A trailing arm carries a pair of road wheels inside the track of a 257 kg laden robot. Two identical plates, 18 mm apart, form the arm. Design the plate. Its datum is the pivot, with x towards the wheel axle.

- Pivot boss, steel, 30 mm diameter, at 0, 0.
- Wheel-bearing boss, steel, 50 mm diameter, at 120, 0.
- Shock absorber between the plates, on an 8 mm bolt at 68, 10.
- The frame plates stand 9 mm outside each plate's inner face, and the arm swings between them.
- At full bump the stiffest shock pushes with 3.05 kN and the wheel pair with 1.85 kN, shared by both plates. The arm then slopes 20°.
- In turns the ground pushes the wheels sideways with about 370 N.
- Mud, water and stones; 1,440 a year.

The largest bending is at the shock's bolt. At full bump the wheels give 1,850 × cos 20° × 52 mm = 90 N m there, so 45 N m a plate. I choose 6 mm S355, laser cut, with a web 32 mm deep. Around the bolt the outline swells to a 12 mm radius, and the section less its hole still has about 1,140 mm³, so the stress is near 40 MPa. That leaves room for shocks and for welds.

Side force bends the arm the weak way. The plates' centres are 24 mm apart, so 370 N at 120 mm becomes a push and pull of about 1.9 kN, which is small for them. At 6 mm thick each plate clears the frame by 3 mm.

Both bosses are welded into holes 0.3 mm over their diameters, with rings of about 7 and 8 mm of plate around them. The corners where web meets rings have 8 mm radii to keep cracks from starting.

The part in CadQuery (millimetres):

```python
"""Arm plate."""

import cadquery as cq

PLATE_T = 6
PIVOT_BOSS_D = 30
WHEEL_BOSS_D = 50

length = 120
eye_along = 68
eye_above = 10

plate = (
    cq.Workplane("XY")
    .circle(PIVOT_BOSS_D / 2 + 7)
    .extrude(PLATE_T)
    .union(cq.Workplane("XY").center(length, 0).circle(WHEEL_BOSS_D / 2 + 8).extrude(PLATE_T))
    .union(cq.Workplane("XY").center(length / 2, 0).rect(length, 32).extrude(PLATE_T))
    .union(cq.Workplane("XY").center(eye_along, eye_above).circle(12).extrude(PLATE_T))
)
plate = plate.edges("|Z").filter(lambda e: abs(abs(e.Center().y) - 16) < 0.01).fillet(8)

holes = (
    cq.Workplane("XY")
    .circle((PIVOT_BOSS_D + 0.3) / 2)
    .moveTo(length, 0)
    .circle((WHEEL_BOSS_D + 0.3) / 2)
    .moveTo(eye_along, eye_above)
    .circle(8.4 / 2)
    .extrude(PLATE_T)
)

result = plate.cut(holes)
```
